In a keypad lock this piece links the knob to the spindle behind it, and a catch blocks it until the code is right. Datum: the knob's axis; z = 0 at the piece's rear limit, rising toward the knob.

- Knob: 7 mm square shaft with 0.8 mm corners, its end at z = 1.5, tapped M3; the bearing face above is at z = 5.15.
- Spindle: two dogs, 2.7 mm radially by 4 mm, centred 6.7 mm from the axis at 0 and 180 degrees, reaching to z = 4.2.
- Catch nose: 4 mm wide, z = 0.4 to 4.9, at −60 degrees. Its flat tip stands 7.8 mm from the axis when locked; lifted, it clears a radius of 10.8 mm.
- The nose must enter with the knob up to 4 degrees off home, and ride smoothly through a quarter turn of either hand.
- Torque on the locked knob: 5 N m.
- Yearly need: 30,000.

All the features lie in one outline with a single step, which suits pressing and sintering. A copper steel takes the load of the catch, and steam blackening protects it.

A radius of 10 mm gives the nose 2 mm of hold at the notch's edge and 0.8 mm of clearance when lifted. The notch is 5.6 mm wide. Its edges then meet the nose only after 4.7 degrees of turn, enough for the 4 asked. There the push is 5000 / 9.8 = 510 N.

The dogs enter closed slots with 0.15 mm of play a side, not open ones, so the rim is whole except for the notch and carries the nose either way. At least 1.5 mm of metal stays outside the slots. The knob's square sits in a 7.15 mm socket over a 1.5 mm web, through which an M3 screw draws the two together. The piece is 5 mm thick, 0.15 mm short of the bearing face.

The model, in FreeCAD:

```python
"""Driver."""

import FreeCAD as App
import Part
from FreeCAD import Vector

GAP = 0.15
SQUARE = 7  # the knob's drive square
DRIVER_R = 10
DRIVER_T = 5
DRIVER_WEB = 1.5
DRIVER_HOLE = 3.4
NOTCH_ANGLE = -60
NOTCH_R = 7.6
NOTCH_W = 5.6
DOG_R = 6.7
DOG_T = 2.7
DOG_W = 4


def rounded_box(length, width, radius, base):
    """Box of height DRIVER_T, centred on base in X and Y, with rounded upright edges."""
    box = Part.makeBox(length, width, DRIVER_T, base - Vector(length / 2, width / 2, 0))
    upright = [e for e in box.Edges if abs(e.tangentAt(e.FirstParameter).z) > 0.9]
    return box.makeFillet(radius, upright)


notch = rounded_box(6, NOTCH_W, 0.3, Vector(NOTCH_R + 3, 0, 0))
notch.rotate(Vector(0, 0, 0), Vector(0, 0, 1), NOTCH_ANGLE)

dogs = [
    rounded_box(DOG_T + 2 * GAP, DOG_W + 2 * GAP, 0.3, Vector(x, 0, 0))
    for x in (DOG_R, -DOG_R)
]

square = rounded_box(SQUARE + GAP, SQUARE + GAP, 0.6, Vector(0, 0, DRIVER_WEB))

driver = Part.makeCylinder(DRIVER_R, DRIVER_T)
driver = driver.cut(Part.makeCylinder(DRIVER_HOLE / 2, DRIVER_T))
for tool in [notch, *dogs, square]:
    driver = driver.cut(tool)

result = driver.removeSplitter()
Part.show(result)
```
